Across the top of a small drone's nose, a piece is needed that joins the two front rotor ducts, holds the upper ends of two camera supports and carries a mount for a 25 g action camera. All of these meet it from below or above in one plane; from the craft's centre, nose at -y, the ducts' M2 screws are at (±13.9, -50.9) mm, the supports' at (±8.9, -52.4) and the mount's at (±5.9, -45.5). The supports are 3.8 mm wide, start 7 mm from the midline and have a 1.5 mm high shoulder at y = -55.2, the pilot's camera tilts up between them, and a knock throws the action camera forward with 10 N at 22 mm above the plane; the yearly need is 2,000.

All the neighbours meet in one plane, so a flat plate does the job. It is laser-cut from 1.5 mm aluminium 7075-T6 and anodised. The thickness equals the shoulders' height, so the top comes out flush.

The thrown camera makes 10 × 22 = 220 N·mm. Counting only 5 mm of plate on each side of the nose, the section modulus is 3.75 mm³ and the stress 59 MPa, against a yield of about 500 MPa.

The front edge forks round each support with 0.2 mm of play. A push from ahead loads the screw first, and the shoulder then backs it up. Between the supports the edge is cut back to y = -49, which leaves the camera room to tilt up.

Behind that, the plate widens into ears round the mount's two screws. All six holes are 2.2 mm for M2.

The model, in OpenSCAD:

```openscad
// Nose bridge.

$fn = 96;

ROTOR_X = 35.6;
ROTOR_Y = 31.4;
FRONT_HEADING = 154.5;
M2_CLEAR = 2.2;
BOSS_ANGLES = [-67.5, -22.5, 22.5, 67.5];
BOSS_R = 29.2;
PLATE_T = 1.5;
EAR_R = 2;
CAMERA_W = 14;
CHEEK_T = 3.8;
CHEEK_SCREW_Y = -52.4;
CHEEK_X = CAMERA_W / 2 + CHEEK_T / 2;
BROW_Y = -55.2;
NOTCH_GAP = 0.2;
CHEEK_REAR = [[-49.8, 10.25], [-48.9, 6.5], [-45.7, 2.6]];
PRONG_Y = -57.4;
PRONG_X = 13.1;
LUG_X = 5.9;
LUG_Y = -45.5;
LUG_EAR_R = 3.6;
ARC_STEPS = 32;
eps = 0.01;

function polar(r, angle, centre = [0, 0]) = centre + r * [cos(angle), sin(angle)];

// The same points on the other side, in the opposite order.
function flip(points) = [for (i = [len(points) - 1 : -1 : 0]) [-points[i][0], points[i][1]]];

FRONT = [ROTOR_X, -ROTOR_Y];
NOSE_BOSS = polar(BOSS_R, FRONT_HEADING + BOSS_ANGLES[3], FRONT);
CHEEK_SCREW = [CHEEK_X, CHEEK_SCREW_Y];

function both(points) = concat(points, flip(points));

// The edge round a screw, anticlockwise from one angle to the other.
function ear(centre, start, end, radius = EAR_R) =
    [for (i = [0 : ARC_STEPS]) polar(radius, start + (end - start) * i / ARC_STEPS, centre)];

// The points between two ends of an arc, which bulges to the left of its
// direction of travel, or to the right if the radius is negative.
function radius_arc(start, end, radius) =
    let (
        d = end - start,
        half = norm(d) / 2,
        side = sign(radius),
        r = abs(radius),
        centre = (start + end) / 2
            + side * sqrt(r * r - half * half) * [d[1], -d[0]] / norm(d),
        from = atan2(start[1] - centre[1], start[0] - centre[0]),
        sweep = -side * 2 * asin(half / r)
    )
    [for (i = [1 : ARC_STEPS - 1]) polar(r, from + sweep * i / ARC_STEPS, centre)];

// Radius of an arc from its half chord and its height.
function sagitta_radius(half, height) = (half * half + height * height) / (2 * height);

// From the middle round the fork that keys a cheek's brow, to the nose boss.
function nose_edge(after, inner_y) =
    let (
        boss = ear(NOSE_BOSS, -35, after, EAR_R + 0.3),
        outer = CAMERA_W / 2 + CHEEK_T + NOTCH_GAP,
        inner = CAMERA_W / 2,
        arch_end = [inner - 3, inner_y - 0.6],
        side = [
            [inner, CHEEK_SCREW_Y],
            [inner, BROW_Y + NOTCH_GAP],
            [outer, BROW_Y + NOTCH_GAP],
            [outer, PRONG_Y + 1]
        ],
        prong_end = [PRONG_X, PRONG_Y + 1]
    )
    concat(
        radius_arc([0, inner_y], arch_end, sagitta_radius(inner - 3, 0.6)),
        [arch_end],
        radius_arc(arch_end, side[0], 3.6),
        side,
        radius_arc(side[3], prong_end, -sagitta_radius((PRONG_X - outer) / 2, 1)),
        [prong_end],
        radius_arc(prong_end, boss[0], 7),
        boss
    );

BRIDGE_HOLES = both([NOSE_BOSS, CHEEK_SCREW, [LUG_X, LUG_Y]]);

module bridge() {
    inner_y = CHEEK_REAR[0][0] + 0.8;
    nose = nose_edge(105, inner_y);
    lug = ear([LUG_X, LUG_Y], 10, 90, LUG_EAR_R - 0.4);
    edge = concat(nose, radius_arc(nose[len(nose) - 1], lug[0], 4.5), lug);

    difference() {
        linear_extrude(height = PLATE_T)
            polygon(concat([[0, inner_y]], both(edge)));
        for (p = BRIDGE_HOLES)
            translate([p[0], p[1], -eps])
                cylinder(h = PLATE_T + 2 * eps, r = M2_CLEAR / 2);
    }
}

bridge();
```
